Each suction pad of a plate lifter hangs beside a horizontal 40 mm square tube with 8 mm corner radii, and this part carries it there. With the tube's centre as datum, the pad's vertical stem runs 32 mm to one side, in a bronze bush of 26 mm press diameter and 57 mm length. The bush's head rests on top of this part and brings down up to 3 kN. A flat on the bush, 12 mm from its axis, touches the tube's side. The part must slide along the tube by hand and lock anywhere with one hand tool. It works indoors among scale and water, and 960 are needed a year.

The load hangs 32 mm off the tube's centre and tries to roll the part round it, so it has to grip above and below. I bend S355 flat bar, 55 x 8 mm, into a U round the tube; the bush then closes the open side.

The flanges are 41 mm apart, 1 mm more than the tube. The bends have a 10 mm inside radius and the tube's corners 8, so the web stands 2 mm off the tube to keep the bends clear. An M8 thread in the web takes a set screw, which pulls the bush's flat against the tube.

If the upper flange alone takes the load, 3 kN acts 20 mm beyond the flat of the tube's top: 60 N m, or about 102 MPa. Both bores are reamed in one pass after bending so that the bush stands straight, with 10 mm of metal left beyond them. The tips are rounded to 14 mm, and the zinc plating is masked at the bores.

CAD program (CadQuery, mm):

```python
"""Holder."""

import cadquery as cq

M8 = (8, 1.25)
ARM, ARM_R, ARM_Z = 40, 8, 119
SLIDE_PLAY = 1
HOLDER_W, HOLDER_T, HOLDER_BEND, HOLDER_NOSE, HOLDER_CORNER = 55, 8, 10, 23, 14
BUSH_D = 26
BUSH_FLAT = 12  # from the axis to the flat that the arm is clamped against
STEM_Y = ARM / 2 + BUSH_FLAT
HOLDER_TOP = ARM_Z + ARM / 2 + HOLDER_T
HOLDER_BOTTOM = ARM_Z - ARM / 2 - SLIDE_PLAY - HOLDER_T

HOLDER_WEB_Y, HOLDER_TIP_Y = -(ARM + HOLDER_T) / 2 - (HOLDER_BEND - ARM_R), STEM_Y + HOLDER_NOSE

top, bottom = HOLDER_TOP - ARM_Z, HOLDER_BOTTOM - ARM_Z
back, front = HOLDER_WEB_Y - HOLDER_T / 2, HOLDER_WEB_Y + HOLDER_T / 2
inner, outer = HOLDER_BEND, HOLDER_BEND + HOLDER_T

# The bent sheet
holder = (
    cq.Workplane("YZ")
    .moveTo(HOLDER_TIP_Y, top)
    .lineTo(back + outer, top)
    .tangentArcPoint((-outer, -outer))
    .lineTo(back, bottom + outer)
    .tangentArcPoint((outer, -outer))
    .lineTo(HOLDER_TIP_Y, bottom)
    .lineTo(HOLDER_TIP_Y, bottom + HOLDER_T)
    .lineTo(front + inner, bottom + HOLDER_T)
    .tangentArcPoint((-inner, inner))
    .lineTo(front, top - HOLDER_T - inner)
    .tangentArcPoint((inner, inner))
    .lineTo(HOLDER_TIP_Y, top - HOLDER_T)
    .close()
    .extrude(HOLDER_W / 2, both=True)
    .edges("|Z and >Y")
    .fillet(HOLDER_CORNER)
)

# Tapped hole in the web, reamed hole for the bush through both flanges
holder = (
    holder.faces("<Y")
    .workplane(origin=(0, 0, 0))
    .hole(M8[0], HOLDER_T + 1)
    .faces(">Z")
    .workplane(origin=(0, STEM_Y, 0))
    .hole(BUSH_D)
)

result = holder
```
